- Turns the stroke of an air gripper's piston into the movement of three jaws, 120° apart.
- Datum: the end face of the piston's rod, z = 0, up towards the jaws.
- Piston: socket 13 H8, 3.5 deep, then M12 × 1 to 18 deep; face 14.9 across. A 10.5 × 1.5 O-ring must keep coolant out of the thread.
- A fixed 7.97 tube passes through the middle.
- Jaws: soles at z = 4.0 with slanted T-slots, 3 thick and 8.4 wide, behind lips 2.1 thick and 3.6 apart. The slots lean inwards going up, at 35° to the axis; mid-plane at radius 15.2 at the soles.
- Room: 19 bore, with pockets 8.04 wide to radius 20.5, floor at z = −0.5. A cover lies at z = 12.6, and the cam rises 5.9.
- Force at 6 bar: 452 N up, 362 N down. Greased sliding, up to 60 cycles a minute.
- Quantity: 1,000 a year.

Three sliding wedges under load need hard faces, and all three must match or the jaws won't centre. One piece of C45 carries them: the stem is turned, the arms and heads are milled, then it is hardened and the working faces ground.

The arms are 6.3 high. Raised by 5.9 they stop 0.4 short of the cover. Each head is 7 wide and 2.9 thick, which gives 0.1 of play in the slot. Its upper face spreads the jaw, and two undercuts of 2.5 leave a 3.2 web and the faces that draw the jaw in. The arms join a 16 hub with 4.2 radii, which run out where the pockets begin.

The stem has a 12.94 pilot that centres it and an M12 × 1 thread. An 8.4 bore clears the tube by 0.2 a side. The O-ring groove is the stem's weakest section: 10.6 outside and 8.4 inside make 33 mm², so 362 N pulls it to 11 MPa.

CAD program (OpenSCAD, mm):

```openscad
// Cam.

$fn = 96;

RUN = 0.06;  // play of the pilot in the piston's socket, taken off the pilot
LEAD = 0.5;  // chamfer under the arms' tips
SINK = 0.2;  // chamfer at the mouth of a hole
WEDGE = 35;  // slope of the cam's heads against the axis
HEAD_PLAY = 0.1;  // of the cam's heads in the jaws' T-slots, both ground
JAWS = 3;
GASKET_GLAND = [1.2, 2];  // depth and width of the O-ring's groove: squeezed 20%
STEM_D = 16;  // piston rod
FOOT_W = 14;
HOOK_T = 3;
CAM_THREAD = [12, 1];
SOCKET_D = 13;
CAM_D = 35;
CAM_H = 6.3;
CAM_BORE = 8.4;
CAM_STEM_L = 16.5;
CAM_PILOT_H = 1.3;
ARM_W = 7;
ARM_ROOT = 4.2;
WEB_W = 3.2;
UNDERCUT_W = 2.5;
CAM_THREAD_LEAD = 0.7;
HEAD_T = HOOK_T - HEAD_PLAY;
HEAD_R = 18;  // where the middle of a head meets the shoulder's plane
eps = 0.01;

// The face that the cam is revolved from, with its corners chamfered.
module half_section() {
    thread_r = CAM_THREAD[0] / 2;
    groove_r = SOCKET_D / 2 - GASKET_GLAND[0];
    pilot_r = (SOCKET_D - RUN) / 2;
    bore_r = CAM_BORE / 2;
    polygon([
        // thread
        [thread_r - CAM_THREAD_LEAD, -CAM_STEM_L],
        [thread_r, -CAM_STEM_L + CAM_THREAD_LEAD],
        [thread_r, -CAM_PILOT_H - GASKET_GLAND[1]],
        // O-ring's groove
        [groove_r, -CAM_PILOT_H - GASKET_GLAND[1]],
        [groove_r, -CAM_PILOT_H],
        // pilot
        [pilot_r, -CAM_PILOT_H],
        [pilot_r, 0],
        // arms
        [CAM_D / 2 - LEAD, 0],
        [CAM_D / 2, LEAD],
        [CAM_D / 2, CAM_H],
        // bore
        [bore_r + SINK, CAM_H],
        [bore_r, CAM_H - SINK],
        [bore_r, -CAM_STEM_L + SINK],
        [bore_r + SINK, -CAM_STEM_L]
    ]);
}

// The outline of the hub and its arms, with filleted roots.
module star() {
    offset(r = -ARM_ROOT) offset(delta = ARM_ROOT) {
        circle(d = STEM_D);
        for (i = [0 : JAWS - 1])
            rotate(i * 360 / JAWS)
                translate([0, -ARM_W / 2])
                    square([CAM_D, ARM_W]);
    }
}

// The middle plane of a wedge that meets z = 0 at x: its X runs down the slope, its Z points up and out.
module wedge_plane(x) {
    translate([x, 0, 0])
        rotate([0, 90 - WEDGE, 0])
            children();
}

difference() {
    rotate_extrude() half_section();

    // the gaps between the arms
    translate([0, 0, -eps])
        linear_extrude(CAM_H + 2 * eps)
            difference() {
                circle(d = CAM_D + 2);
                star();
            }

    for (i = [0 : JAWS - 1])
        rotate(i * 360 / JAWS)
            wedge_plane(HEAD_R) {
                // the face that spreads a jaw
                translate([-CAM_D / 2, -FOOT_W / 2, HEAD_T / 2])
                    cube([CAM_D, FOOT_W, CAM_H]);
                // the undercuts that draw it in
                for (side = [0, 1])
                    mirror([0, side, 0])
                        translate([-CAM_D / 2, WEB_W / 2, -HEAD_T / 2 - UNDERCUT_W])
                            cube([CAM_D, CAM_H, UNDERCUT_W]);
            }
}
```
